Three pairs of rods carry a small platform, in which the tool's spindle turns. It is flung about at over 1 g, so every gram counts. 300 a year.

Datum: the plane of six ball centres, z up. Each pair's balls lie 84 mm apart, on a line 55 mm from the centre; the three lines are 120 degrees apart. The ball studs have M8 threads 14 mm long, and their collars seat 22 mm from the ball's centre. Each ball brings up to 670 N, and about 1.5 kN at an end stop.

In the centre sit two bearings, 32 mm outside and 18 mm high together, standing at z -14. Their 21 mm inner rings turn. A clamp ring holds them from above with three M3 screws on 40 mm. The shaft may jerk them up or down with 8 kN. Below, a 50 mm flange turns at z -21. A 3 mm gauge pin comes up through it, 20.5 mm from the centre. The flange's 26 mm neck turns with it and reaches up to z -16.

Six studs and one bearing seat, placed exactly and as light as possible, call for a piece milled from 7075.

The studs' seats lie 40 mm apart, so each pair gets a spoke 40 mm wide, with one M8 thread right across it. The spokes are 18 mm thick. A window in each, 30 mm wide, leaves two 5 mm ribs and takes out metal that carries little.

The bearings reach lower than the spokes, so the middle dips to z -17 in a shallow cone, 4 mm clear of the turning flange. A 3 mm lip with a 27 mm bore carries the outer rings and clears the inner ones, and the flange's neck by 0.5 mm all round. At 8 kN it is sheared with 8,000 / (π × 32 × 3) = 27 MPa.

The M3 threads are 9 mm deep and lie between the spokes, where an 8 mm radius fills the corners round them. The bearing seat is cut from above in one setting with the top.

The part in CadQuery (millimetres):

```python
"""Platform."""

import math
import cadquery as cq

WRIST_R = 55
THIRDS = (0, 120, 240)
ARM_W = 40
PLATFORM_T, PLATFORM_UNDER, BOWL_R, BOWL_RIM, BAR_CHAMFER = 18, -17, 20, 46, 3
WINDOW_W, WINDOW_FROM, WINDOW_TO, WINDOW_R, CROTCH_R = 30, 21, 45, 5.5, 8
BEARING_D = 32
LIP_D = 27
BEARING_Z = -14
RETAINER_SCREW_R = 20
RETAINER_ANGLES = (90, 210, 330)
TOOL_ZERO, TOOL_ZERO_D, TOOL_ZERO_DEPTH = (0, 20.5), 3, 6  # a gauge pin through the flange into the platform zeroes the fourth axis
LEAD = 0.5  # lead-in chamfer of seats and spigots
RETAINER_THREAD_L = 9


def polar(radius, *angles):
    return [(radius * math.cos(math.radians(a)), radius * math.sin(math.radians(a))) for a in angles]


def turned(point, angle):
    c, s = math.cos(math.radians(angle)), math.sin(math.radians(angle))
    return (point[0] * c - point[1] * s, point[0] * s + point[1] * c)


def slope(degrees):
    return math.tan(math.radians(degrees))


def holes(points, z, d, depth):
    """Drills for holes from the level z; a negative depth goes up."""
    return cq.Workplane("XY", origin=(0, 0, z)).pushPoints(points).circle(d / 2).extrude(-depth)


RETAINER_BOLTS = polar(RETAINER_SCREW_R, *RETAINER_ANGLES)


def platform_outline():
    half, tip = ARM_W / 2, WRIST_R + PLATFORM_T / 2
    spoke = [(-half, -tip), (half, -tip), (half, -half * slope(30))]
    crotches = cq.selectors.BoxSelector((-30, -30, -1), (30, 30, 1))
    return (
        cq.Workplane("XY")
        .polyline([turned(p, a) for a in THIRDS for p in spoke])
        .close()
        .extrude(-2 * PLATFORM_UNDER, both=True)
        .edges("|Z")
        .edges(crotches)
        .fillet(CROTCH_R)
    )


half, seat, rim = PLATFORM_T / 2, BEARING_D / 2, 2 * WRIST_R
platform = (
    cq.Workplane("XZ")
    .polyline([(LIP_D / 2, PLATFORM_UNDER), (BOWL_R, PLATFORM_UNDER), (BOWL_RIM, -half), (rim, -half), (rim, half),
               (seat + LEAD, half), (seat, half - LEAD), (seat, BEARING_Z), (LIP_D / 2, BEARING_Z)])
    .close()
    .revolve(360, (0, 0, 0), (0, 1, 0))
    .intersect(platform_outline())
)
platform = (
    platform.edges()
    .filter(lambda e: e.geomType() == "LINE" and abs(e.Length() - ARM_W) < 0.01
            and math.hypot(e.Center().x, e.Center().y) > WRIST_R)
    .chamfer(BAR_CHAMFER)
)

window = (
    cq.Workplane("XY")
    .center(0, -(WINDOW_FROM + WINDOW_TO) / 2)
    .rect(WINDOW_W, WINDOW_TO - WINDOW_FROM)
    .extrude(-2 * PLATFORM_UNDER, both=True)
    .edges("|Z")
    .fillet(WINDOW_R)
)
wrist = cq.Workplane("YZ").center(-WRIST_R, 0).circle(4).extrude(ARM_W / 2, both=True)
for a in THIRDS:
    platform = platform.cut(window.rotate((0, 0, 0), (0, 0, 1), a))
    platform = platform.cut(wrist.rotate((0, 0, 0), (0, 0, 1), a))

platform = platform.cut(holes(RETAINER_BOLTS, half, 3, RETAINER_THREAD_L))
platform = platform.cut(holes([TOOL_ZERO], PLATFORM_UNDER, TOOL_ZERO_D, -TOOL_ZERO_DEPTH))

result = platform
```
